Each feed or anvil roller in a board-cutting machine is a steel tube with a shaft end at either side. Design the end that carries no pulley.

Distances run outward from the tube's end face:
- The tube has an 80 mm bore; the shaft end is welded into it. A feed roller's tube is of S235, an anvil's of C45.
- A side plate lies between 45 and 65, with a 60 mm hole for the shaft.
- A flange bearing of 40 mm bore sits outside the plate. Its inner ring reaches from 67 to 116, with the balls at 86, and must be located against inward movement.
- The bearing carries up to 4 kN while the roller turns at 150 rpm.
- The bearing seat must run true to the tube.
- 300 are needed a year.

A long tube is awkward to turn between centres, so the shaft end is a short piece of its own, turned from a slug of S355, which welds well. The anvils' C45 does not: that joint is preheated to about 200 °C, welded with a low-hydrogen filler and cooled slowly, or the tube may crack beside the weld. A plug of 79.8 diameter and 40 length holds the shaft end in the bore, with 0.2 mm of play. It stands 5 mm proud of the tube, which leaves a corner for the weld.

The neck is 50 across and passes the plate's hole with 5 mm all round. It ends in a shoulder at 67 that locates the inner ring. The 39.98 seat runs on to 120, so the ring is carried over its full length.

The neck is worst loaded at the plug: 4 kN x 81 mm = 324 N m, or 26 MPa in a 50 mm shaft. At the shoulder the seat sees 12 MPa. Plug and seat are turned true to each other, and chamfers help both to enter. That alone does not make the seat run true to the tube: the plug bears over 34 mm, and its play lets it tilt until the seat lies 0.6 mm off the tube's axis at the balls. So the tube is turned on rollers and the seat set with a dial gauge to run within 0.05 mm before it is tacked. It is welded in short opposite runs, gauged again when cold, and pressed straight if it has moved.

The part in CadQuery (millimetres):

```python
"""Idle journal.

z runs outward from the plug's outer face, which lies 5 outside the tube's end face.
PLATE_X, ROLLER_HALF, JOURNAL_X, SHOULDER_X and IDLE_END_X are measured from the roller's middle.
"""

import cadquery as cq

LEAD_IN = 0.5
PLATE_X = 1475
PLATE_T = 20
PLATE_OUT = PLATE_X + PLATE_T
ROLLER_BORE = 80
ROLLER_HALF = 1430
JOURNAL_D = 40
NECK_D = 50
PLUG_L = 40
PLUG_PROUD = 5
JOURNAL_X = ROLLER_HALF + PLUG_PROUD
SHOULDER_X = PLATE_OUT + 2
IDLE_END_X = 1550


def turned(points):
    """Revolves a half section of (radius, z) about z."""
    return cq.Workplane("XZ").polyline(points).close().revolve(360, (0, 0, 0), (0, 1, 0))


plug, neck, seat, c = ROLLER_BORE / 2 - 0.1, NECK_D / 2, JOURNAL_D / 2 - 0.01, 1
shoulder, end = SHOULDER_X - JOURNAL_X, IDLE_END_X - JOURNAL_X

result = turned([
    (0, -PLUG_L), (plug - c, -PLUG_L), (plug, c - PLUG_L), (plug, -c), (plug - c, 0), (neck, 0), (neck, shoulder - LEAD_IN),
    (neck - LEAD_IN, shoulder), (seat, shoulder), (seat, end - c), (seat - c, end), (0, end),
])
```
